A caster wheel on our pool robot needs an axle that a line worker can push home in one move, without tools. It must stay put for the life of the product.

Datum is the middle of the fork. Its two cheeks lie between 10.5 and 14.3 mm on each side. The hole in the first cheek is 7.1 mm, in the second 5.9 mm. The wheel between them has a hub 20.2 mm long, with a bore of 7.3 mm that widens to 7.5 mm at its ends, and it turns on this part. Outside the cheeks, keep within 20 mm of the middle.

The load is up to 50 N across the axle, shared by both cheeks. It works under chlorinated water, unlubricated, with fine sand. We need 100,000 a year, two for each robot.

A snap pin does the job in one piece: a head at one end, and a split, barbed tip at the other. Acetal is springy enough for the snap and slides well when wet, and the pin is injection moulded.

The journal is 7 mm and runs through the first cheek and the whole hub. It then steps down to 5.8 mm for the second cheek, so the pin enters one way only. The 10 mm head and the barbs stand 28.8 mm apart over a fork of 28.6 mm.

The tip is split from 7.5 mm outward, which gives each prong almost 7 mm to bend. The barbs stand 0.4 mm proud and must close by 0.35 mm in the hole, a strain of about 3%. They fade out toward the split, because the prongs close only across it. Pockets from both sides core the thick end down to a 1.8 mm web. Even if the smaller hole took all 50 N, the pressure in it would be about 2.3 MPa.

The part in CadQuery (millimetres):

```python
"""Caster axle."""

import cadquery as cq

FORK_IN = 10.5
FORK_OUT = 14.3
AXLE_D = 7
AXLE_TIP_D = 5.8
AXLE_BARB = 0.4


def drafted(width, z0, z1, r, depth, draft):
    """A rounded slot from x = -5 inward, narrowing on the way."""
    section = cq.Sketch().rect(width, z1 - z0).vertices().fillet(r)
    return (
        cq.Workplane("YZ", origin=(-5, 0, (z0 + z1) / 2))
        .placeSketch(section)
        .extrude(depth, taper=draft)
    )


r, tip, crest, out = AXLE_D / 2, AXLE_TIP_D / 2, AXLE_TIP_D / 2 + AXLE_BARB, FORK_OUT + 0.1
axle = (
    cq.Workplane("XZ")
    .polyline([
        (0, -out - 1.8), (5, -out - 1.5), (5, -out - 0.1), (r, -out),
        (r, FORK_IN - 0.4), (tip, FORK_IN - 0.2), (tip, out), (crest + 0.1, out + 0.05),
        (crest + 0.1, out + 0.8), (tip - 0.5, out + 3.4), (0, out + 3.5),
    ])
    .close()
    .revolve(360, (0, 0, 0), (0, 1, 0))
)

# split tip and coring
split = drafted(2 * 0.85, 7.5, out + 5, 0.7, 5, 2)
coring = drafted(2 * 1.1, -out + 1, 4, 0.8, 5 - 0.9, 2)
for slot in (split, coring):
    axle = axle.cut(slot).cut(slot.mirror("YZ"))

# the barbs fade out toward the split, so that the closed tip passes the cheek's hole
barb_trim = (
    cq.Workplane("XY", origin=(0, 0, out))
    .circle(crest + 1)
    .slot2D(2 * crest, AXLE_TIP_D, 90)
    .extrude(3.5)
)
axle = axle.cut(barb_trim)

result = axle
```
